An amphibious robot's arm (20 a year) holds a motor, gears and two propellers in silty water, with 110 N mm at its hinge and up to 24 N on a gear pin. From the hinge axis (x outward, z up), a 3 mm axle passes within a 12.6 mm slot about y 0; at x 61 stand 2 mm m6 pins at y ±12.3, ±26.7 and ±49.2, 7 mm bushes at y ±71.75 (2.4 mm long and flanged above, 3 mm below), and gears up to 23.5 mm across from z −2 to 5. An 18×12 mm motor hangs at y 0 from z 18.4 by three M2 screws on a 12 mm circle, its three 1.6 mm leads, which end in an 8×4 mm plug, coming from the hinge under a 7.2×1 mm cover; an 11×19 mm bracket with a 5 mm square key, 1 mm high, seats at x 15.5, z 6 on four 1.6 mm screws, and 3 mm braces arrive at y ±26, z 2.

One light piece has to hold every gear centre. PA12 sintered from powder allows the hollow beam, hood and lead duct without supports or a mould. Sintered holes aren't true enough for gears, so the seats are finished afterwards in one jig.

The beam is 170.5 × 27 × 10 mm with 1.3 mm walls. Its outer side opens in three windows between 3 mm pillars. Gears and motor go in there, and loose powder comes out. Five 12 mm holes in the floor let water and silt drain.

Pin seats are reamed to 1.97 mm, so the pins press in without glue, and small bosses lengthen them. The motor's screw holes are reamed to 2.03 mm, because the screws alone centre it on the gears. Its roof is 1.6 mm thick.

Pin and motor screw holes are sintered at 1.5 mm and bush seats at 6.5 mm, then drilled and reamed through the jig, the bush seats to 7 mm. Sintered at its finished size, a hole 0.2 mm off its place would leave the reamer nothing to cut on one side, and the jig couldn't true it. The pin seats have the least to spare: 0.235 mm a side, so such a hole still leaves 0.035 mm to cut.

A 10 × 9 mm link, hollow for the leads, joins beam and hinge. The braces are glued into sockets 9 mm deep.

The model, in CadQuery:

```python
"""Arm."""

import math
import cadquery as cq

AXLE_BORE = 3.3
BEAM_X, BEAM_W, BEAM_BOTTOM, BEAM_TOP, BEAM_WALL = 61, 27, -3.5, 6.5, 1.3
PILLAR_W, WINDOW_PAST = 3, 2.5
HOOD_W, HOOD_TOP, HOOD_ROOF, HOOD_KNEE, HOOD_NOSE, NOSE_W = 21.6, 20, 1.6, 58.5, 44, 11
LINK_W, LINK_BOTTOM, LINK_TOP = 10, -3, 6
KNUCKLE_W, KNUCKLE_R = 12, 4
PAD_X, PAD_L, PAD_W = 15.5, 11, 19
DUCT_W, DUCT_FLOOR, DUCT_ROOF, MOUTH_X, PLUG_SLOT_W, PLUG_SLOT_X = 5.4, -1.4, 3.4, 3.4, 4.4, (5, 32)
COVER_W, COVER_T, COVER_SINK, COVER_X, COVER_TOP = 7.2, 1, 0.6, 22, 17
BRACE_Y, BRACE_Z, BRACE_D, BRACE_X = 26, 2, 3, (6, 46)
SOCKET_X = 37
GLUE_PLAY, LEAD_IN = 0.2, 0.3
SIZING = 0.06  # the axle's bore and the bracket screws' pilot holes are printed this much under their drill
STEM_BOSS_D, STEM_BOSS_H, PIN_BOSS_H, HOOD_BLEND = 11, 1.8, 0.5, 0.8
DRAIN_D, NEST_H = 12, 1.2
BUSH_D, BUSH_PILOT = 7, 6.5  # as reamed, which the lead-ins suit, and as sintered
UPPER_BUSH_L = 2.4
FLANGE_D = 11
FLANGE_T = 0.5
LEVER_SCREWS = [(x, y) for x in (-2.8, 2.8) for y in (-6.7, 6.7)]
LEVER_PILOT = 1.3
KEY_W = 5
KEY_H = 1
MODULE = 0.5
SHIFT = 0.3
MOTOR_TEETH, WHEEL_TEETH, PINION_TEETH, GEAR_TEETH = 9, 40, 12, 45
SET_OUT = 0.05  # on the centres at motor and stems, so that their play doesn't bottom the teeth
COMPOUND_Y = MODULE * (MOTOR_TEETH + WHEEL_TEETH) / 2 + SET_OUT
INNER_Y = COMPOUND_Y + MODULE * ((PINION_TEETH + GEAR_TEETH) / 2 + SHIFT)
OUTER_Y = INNER_Y + MODULE * GEAR_TEETH
STEM_Y = OUTER_Y + MODULE * GEAR_TEETH + SET_OUT
PIN_SEAT, PIN_PILOT = 1.97, 1.5  # likewise
PIN_Z = BEAM_BOTTOM - 2 * PIN_BOSS_H
MOTOR_BASE_D = 16.4
MOTOR_SCREW_R = 6
MOTOR_PILOT = 1.5  # reamed to 2.03 in the gear pins' jig: its three M2 screws centre the motor within 0.07
MOTOR_Z = HOOD_TOP - HOOD_ROOF
MOTOR_SCREWS = [(MOTOR_SCREW_R * math.cos(math.radians(a)), MOTOR_SCREW_R * math.sin(math.radians(a))) for a in (60, 180, 300)]
UP, DOWN = (0, 0, 1), (0, 0, -1)


def level(z):
    return cq.Workplane("XY", origin=(0, 0, z))


def polar(r, degrees):
    return r * math.cos(math.radians(degrees)), r * math.sin(math.radians(degrees))


def cones(r1, r2, height, points, direction):
    """Cones that start with r1 at the points and run in the direction."""
    return cq.Workplane("XY").newObject(
        [cq.Solid.makeCone(r1, r2, height, cq.Vector(*p), cq.Vector(*direction)) for p in points]
    )


def lead_in(bore, mouths, inward, size=LEAD_IN):
    """The chamfers at the mouths of bores, to be cut; inward points into the piece."""
    return cones(bore / 2 + size, bore / 2 - size, 2 * size, mouths, inward)


def hood_plan(wall):
    outer = BEAM_X + BEAM_W / 2
    half = [(outer, HOOD_W / 2 - wall), (HOOD_KNEE + 0.2 * wall, HOOD_W / 2 - wall), (HOOD_NOSE + wall, NOSE_W / 2 - 0.7 * wall)]
    points = [*half, *[(x, -y) for x, y in reversed(half)], half[0]]
    return cq.Sketch().polygon(points).vertices(">>X[1]").fillet(10 - wall)


def cover_room(play):
    """The wire cover: a strip along the link that turns up the hood's nose."""
    half = COVER_W / 2 + play
    length = HOOD_NOSE + COVER_SINK - COVER_X - COVER_W / 2
    drop = COVER_TOP - COVER_W / 2 - LINK_TOP
    strip = (
        cq.Workplane("XY", origin=(COVER_X + COVER_W / 2, 0, LINK_TOP - COVER_SINK))
        .moveTo(length, half)
        .lineTo(0, half)
        .threePointArc((-half, 0), (0, -half))
        .lineTo(length, -half)
        .close()
        .extrude(COVER_T)
    )
    upright = (
        cq.Workplane("YZ", origin=(HOOD_NOSE + COVER_SINK, 0, COVER_TOP - COVER_W / 2))
        .moveTo(half, -drop)
        .lineTo(half, 0)
        .threePointArc((0, half), (-half, 0))
        .lineTo(-half, -drop)
        .close()
        .extrude(-COVER_T)
    )
    return strip.union(upright)


outer, inner = BEAM_X + BEAM_W / 2, BEAM_X - BEAM_W / 2
floor, ceiling = BEAM_BOTTOM + BEAM_WALL, BEAM_TOP - BEAM_WALL
pins = [(BEAM_X, end * y) for y in (COMPOUND_Y, INNER_Y, OUTER_Y) for end in (-1, 1)]
stems = [(BEAM_X, end * STEM_Y) for end in (-1, 1)]
hood = (
    level(BEAM_BOTTOM)
    .placeSketch(hood_plan(0))
    .extrude(HOOD_TOP - BEAM_BOTTOM)
    .edges("(>Z and (not >X)) or (|Z and <X)")
    .fillet(0.8)
)

# Gear beam and motor hood
arm = (
    level(BEAM_BOTTOM)
    .center(BEAM_X, 0)
    .slot2D(2 * STEM_Y + BEAM_W, BEAM_W, 90)
    .extrude(BEAM_TOP - BEAM_BOTTOM)
    .faces("|Z")
    .edges()
    .chamfer(0.3)
    .union(hood)
)
arm = (
    arm.edges()
    .filter(lambda e: abs(e.Center().z - BEAM_TOP) < 0.01 and abs(e.Center().y) < HOOD_W / 2 + 0.1)
    .fillet(HOOD_BLEND)
)

# Central link, bracket pad and hinge knuckle
link = (
    level(LINK_BOTTOM)
    .center(PAD_X, 0)
    .rect(PAD_L, PAD_W)
    .extrude(LINK_TOP - LINK_BOTTOM)
    .edges("|Z")
    .fillet(2)
    .union(
        level(LINK_BOTTOM)
        .center(PAD_X, 0)
        .box(inner - PAD_X, LINK_W, LINK_TOP - LINK_BOTTOM, centered=(False, True, False))
    )
    .edges("|Z")
    .filter(lambda e: abs(e.Center().x - PAD_X - PAD_L / 2) < 0.1 and abs(e.Center().y) < LINK_W / 2 + 0.1)
    .fillet(2)
)
back, under = polar(KNUCKLE_R, 115), polar(KNUCKLE_R, -85)
knuckle = (
    cq.Workplane("XZ")
    .moveTo(*back)
    .lineTo(MOUTH_X, LINK_TOP)
    .lineTo(PAD_X, LINK_TOP)
    .lineTo(PAD_X, LINK_BOTTOM)
    .lineTo(PAD_X - PAD_L / 2, LINK_BOTTOM)
    .lineTo(*under)
    .threePointArc((-KNUCKLE_R, 0), back)
    .close()
    .extrude(KNUCKLE_W / 2, both=True)
)
arm = arm.union(link).union(knuckle)

# Brace sockets, and the bosses round stems and gear pins
arm = (
    arm.union(cones(4.1, 2.9, inner - SOCKET_X, [(inner, y, BRACE_Z) for y in (-BRACE_Y, BRACE_Y)], (-1, 0, 0)))
    .union(cones(STEM_BOSS_D / 2, STEM_BOSS_D / 2 - 1, STEM_BOSS_H, [(x, y, BEAM_BOTTOM) for x, y in stems], DOWN))
    .union(cones(2.4, 1.9, BEAM_BOTTOM - PIN_Z, [(x, y, BEAM_BOTTOM) for x, y in pins], DOWN))
    .union(cones(2.4, 1.9, PIN_BOSS_H, [(x, y, BEAM_TOP) for x, y in pins], UP))
)

# Gear room, its three windows, and the motor's room, open to the outer side
gear_room = (
    level(floor)
    .center(BEAM_X, 0)
    .slot2D(2 * STEM_Y + BEAM_W - 2 * BEAM_WALL, BEAM_W - 2 * BEAM_WALL, 90)
    .extrude(ceiling - floor)
    .union(
        level(floor)
        .center(BEAM_X, 0)
        .box(BEAM_W, 2 * (STEM_Y + WINDOW_PAST), ceiling - floor, centered=(False, True, False))
    )
    .cut(
        level(floor)
        .pushPoints([(outer, end * (INNER_Y + OUTER_Y) / 2) for end in (-1, 1)])
        .rect(2 * BEAM_WALL, PILLAR_W)
        .extrude(ceiling - floor)
    )
)
motor_room = level(floor).placeSketch(hood_plan(BEAM_WALL)).extrude(MOTOR_Z - floor)
arm = arm.cut(gear_room).cut(motor_room)

# Pads for the upper bushes, and a nest that stops the motor under its screw holes
bush_pads = level(ceiling).pushPoints(stems).circle(FLANGE_D / 2).extrude(-(UPPER_BUSH_L - FLANGE_T - BEAM_WALL))
nest = (
    level(MOTOR_Z)
    .placeSketch(hood_plan(BEAM_WALL / 2))
    .extrude(-NEST_H)
    .cut(level(MOTOR_Z).center(BEAM_X, 0).box(BEAM_W, 2 * HOOD_W, 4 * NEST_H, centered=(False, True, True)))
    .cut(level(MOTOR_Z).center(BEAM_X, 0).circle(MOTOR_BASE_D / 2 + 0.15).extrude(-NEST_H))
    .cut(level(MOTOR_Z).center(BEAM_X, 0).rect(BEAM_W, DUCT_W + 1).extrude(-NEST_H))
)
arm = arm.union(bush_pads).union(nest)

# Duct for the motor leads: a mouth on the knuckle, a tunnel under the pad, a trough under the cover
mouth_end, trough, nose = PAD_X - PAD_L / 2, COVER_X + 3, HOOD_NOSE + BEAM_WALL + 1
duct = (
    cq.Workplane("XZ")
    .polyline([
        (MOUTH_X, LINK_TOP + 1), (MOUTH_X, 2), (MOUTH_X + 3.4, DUCT_FLOOR), (nose, DUCT_FLOOR), (nose, COVER_TOP - 3), (HOOD_NOSE - 1, COVER_TOP - 3),
        (trough, LINK_TOP + 1), (trough, DUCT_ROOF), (mouth_end + 1, DUCT_ROOF), (mouth_end, DUCT_ROOF + 1), (mouth_end, LINK_TOP + 1),
    ])
    .close()
    .extrude(DUCT_W / 2, both=True)
)
plug_slot = (  # the tunnel is open below, so that the motor's plug passes on edge
    level(LINK_BOTTOM - 1)
    .center(sum(PLUG_SLOT_X) / 2, 0)
    .rect(PLUG_SLOT_X[1] - PLUG_SLOT_X[0], PLUG_SLOT_W)
    .extrude(1 - LINK_BOTTOM + 1)
    .edges("|Z")
    .fillet(1)
)
arm = arm.cut(duct).cut(cover_room(GLUE_PLAY)).cut(plug_slot)

# Holes
arm = arm.cut(cq.Workplane("XZ").circle((AXLE_BORE - SIZING) / 2).extrude(KNUCKLE_W / 2, both=True))
for end in (-1, 1):
    arm = arm.cut(lead_in(AXLE_BORE, [(0, end * KNUCKLE_W / 2, 0)], (0, -end, 0)))
arm = (
    arm.cut(
        cq.Workplane("YZ", origin=(BRACE_X[1], 0, 0))
        .pushPoints([(y, BRACE_Z) for y in (-BRACE_Y, BRACE_Y)])
        .circle((BRACE_D + GLUE_PLAY) / 2)
        .extrude(-(BRACE_X[1] - SOCKET_X))
    )
    .cut(lead_in(BRACE_D + GLUE_PLAY, [(SOCKET_X, y, BRACE_Z) for y in (-BRACE_Y, BRACE_Y)], (1, 0, 0)))
    .cut(level(0).pushPoints(pins).circle(PIN_PILOT / 2).extrude(BEAM_TOP + 1, both=True))
    .cut(level(0).pushPoints(stems).circle(BUSH_PILOT / 2).extrude(BEAM_TOP + 1, both=True))
    .cut(lead_in(PIN_SEAT, [(x, y, z) for x, y in pins for z in (PIN_Z, ceiling)], UP))
    .cut(lead_in(BUSH_D, [(x, y, z) for x, y in stems for z in (BEAM_BOTTOM - STEM_BOSS_H, BEAM_TOP - UPPER_BUSH_L + FLANGE_T)], UP))
    # seat of the bracket's key
    .cut(level(LINK_TOP).center(PAD_X, 0).rect(KEY_W + 0.3, KEY_W + 0.3).extrude(-(KEY_H + 0.2)))
)

# Drains under the meshes, through which a gear is nudged onto its axis
drains = [(BEAM_X, y) for y in (-(STEM_Y + OUTER_Y) / 2 + 1.5, -(INNER_Y + OUTER_Y) / 2, 0, (INNER_Y + OUTER_Y) / 2, (STEM_Y + OUTER_Y) / 2 - 1.5)]
arm = (
    arm.cut(level(floor).pushPoints(drains).circle(DRAIN_D / 2).extrude(-BEAM_WALL))
    .cut(level(HOOD_TOP).center(BEAM_X, 0).pushPoints(MOTOR_SCREWS).circle(MOTOR_PILOT / 2).extrude(-HOOD_ROOF))
    .cut(
        level(LINK_TOP)
        .center(PAD_X, 0)
        .pushPoints(LEVER_SCREWS)
        .circle((LEVER_PILOT - SIZING) / 2)
        .extrude(-(LINK_TOP - LINK_BOTTOM))
    )
)

result = arm
```
